On the bridge of a paste dispenser, this part joins four guide blocks to the upright lift unit, which loads it with 100 N and tips it forward with 10 N m; 300 a year. From the middle of the blocks' front face, the blocks sit at ±27.5 mm along and ±29 mm vertically, each with M3 threads 3.5 mm deep on 15 x 20 mm; a belt block behind takes M4 screws at ±15.5 mm, 1 mm down, and its 16 mm neck with clamp reaches 7.5 mm forward, from 7 mm up to 15 mm down; a sensor flag takes M3 screws 27 and 38 mm right, 4.7 mm down. The lift unit's flat back is 22 mm forward, with M4 screws at ±39.75 mm along and ±58.5 mm vertically and 4 mm dowels 10 mm right at the same heights, while a fixed cover fills the space from 10 to 20 mm forward within ±50 mm vertically.

The cover stands between the guides and the lift unit, so the part has to reach round it. An 8 mm plate, 90 x 130 mm, passes behind the cover, and a 13 mm wide lug along its top and bottom edges comes forward to 22 mm. That leaves 2 mm to the cover behind, in front, above and below.

It is milled from one piece of 6061-T6, so no joint lies between the guides and the lift unit. The tipping moment pulls 10,000 / 58 = 172 N on one pair of blocks and about 85 N on one lug, light loads for these sections.

Sixteen M3 screws sit in 3 mm counterbores, flush under the cover. With 5 mm left under each head, an M3 x 8 enters its block by 3 mm, short of the thread's end.

A 21.5 x 27.5 mm window clears the belt block's neck. A groove 13.5 mm wide and 4 mm deep across the back lets a key reach the belt clamp's screws.

CAD program (CadQuery, mm):

```python
"""X carriage. Seen from the front, x runs left, y down and z forward; the middle of the blocks' front face is at (0, 0, 23)."""

import math
import cadquery as cq

PITCH = {2: 0.4, 3: 0.5, 4: 0.7, 5: 0.8, 6: 1, 8: 1.25, 10: 1.5}
CLEAR = {3: 3.4, 4: 4.5, 5: 5.5, 6: 6.6, 10: 11}
HEAD_ROOM = {3: 6, 4: 7.5, 5: 9.5, 6: 11}
DOWEL = 4
TIGHT = -0.01
LEAD_IN = 0.5
BOTH = (-1, 1)
SEAT_W = 10
RAIL_V = 29
BLOCK_H = 13
BLOCK_SCREWS = (15, 20)
BLOCK_U = 27.5
CARRIAGE_L = 90
CARRIAGE_T = 8
KEY_WAY_W, KEY_WAY_H = 13.5, 4  # lets a key reach the belt clamp under a fitted carriage
ANCHOR_SCREWS = 31
WINDOW, WINDOW_V, WINDOW_R = (21.5, 27.5), 3.75, 3
FLAG_SCREW_U = (-27, -38)
FLAG_V = 4.7
BLOCK_TOP = SEAT_W + BLOCK_H
CARRIAGE_TOP = BLOCK_TOP + CARRIAGE_T
X_LUG, X_LUG_TOP, X_LUG_SCREWS, X_DOWEL_OFF = (52, 65), 45, 79.5, 10


def corners(dx, dy, x=0, y=0):
    return [(x + i * dx / 2, y + j * dy / 2) for i in BOTH for j in BOTH]


def blind_hole(wide, thread, d, depth, lead_in=0):
    """A cutter for a tapped or reamed hole with a drilled tip, its mouth at the origin."""
    r, tip = d / 2, d / 2 / math.tan(math.radians(59))
    mouth = [(wide / 2 + lead_in, 0), (wide / 2, -lead_in)] if lead_in else [(wide / 2, 0)]
    points = [(0, 0), *mouth, (wide / 2, -thread), (r, -thread), (r, -depth), (0, -depth - tip)]
    return cq.Workplane("XZ").polyline(points).close().revolve(360, (0, 0), (0, 1))


X_LUG_V = sum(X_LUG) / 2
BLOCKS = [(i * BLOCK_U, j * RAIL_V) for j in BOTH for i in BOTH]
ANCHOR_V = 1

inner, outer = X_LUG
half_section = [(outer, BLOCK_TOP), (outer, X_LUG_TOP), (inner, X_LUG_TOP), (inner, CARRIAGE_TOP)]
section = half_section + [(-y, z) for y, z in reversed(half_section)]

window = (
    cq.Workplane("XY", origin=(0, WINDOW_V, BLOCK_TOP))
    .box(*WINDOW, CARRIAGE_T, centered=(True, True, False))
    .edges("|Z").fillet(WINDOW_R)
)
key_way = cq.Workplane("XY", origin=(0, 0, BLOCK_TOP)).box(KEY_WAY_W, 2 * CARRIAGE_L, 2 * KEY_WAY_H)

body = (
    cq.Workplane("YZ")
    .polyline(section).close()
    .extrude(CARRIAGE_L / 2, both=True)
    .cut(window)
    .cut(key_way)
)

# blocks, anchor and flag
top = cq.Workplane("XY", origin=(0, 0, CARRIAGE_TOP))
body = (
    body.copyWorkplane(top)
    .pushPoints([p for at in BLOCKS for p in corners(*BLOCK_SCREWS, *at)])
    .cboreHole(CLEAR[3], HEAD_ROOM[3], 3)
    .copyWorkplane(top)
    .pushPoints([(s * ANCHOR_SCREWS / 2, ANCHOR_V) for s in BOTH])
    .cboreHole(CLEAR[4], HEAD_ROOM[4], 4.2)
    .copyWorkplane(top)
    .pushPoints([(u, FLAG_V) for u in FLAG_SCREW_U])
    .hole(3)
)

# Z bed
bed_hole = blind_hole(4, 12, 4 - PITCH[4], 12 + 2.5 * PITCH[4])
for x, y in corners(X_LUG_SCREWS, 2 * X_LUG_V):
    body = body.cut(bed_hole.translate((x, y, X_LUG_TOP)))

# dowels
dowel_d = DOWEL + TIGHT
dowel_hole = blind_hole(dowel_d, 8, round(dowel_d - 0.2, 1), 8.5, LEAD_IN)
for s in BOTH:
    body = body.cut(dowel_hole.translate((-X_DOWEL_OFF, s * X_LUG_V, X_LUG_TOP)))

result = body
```
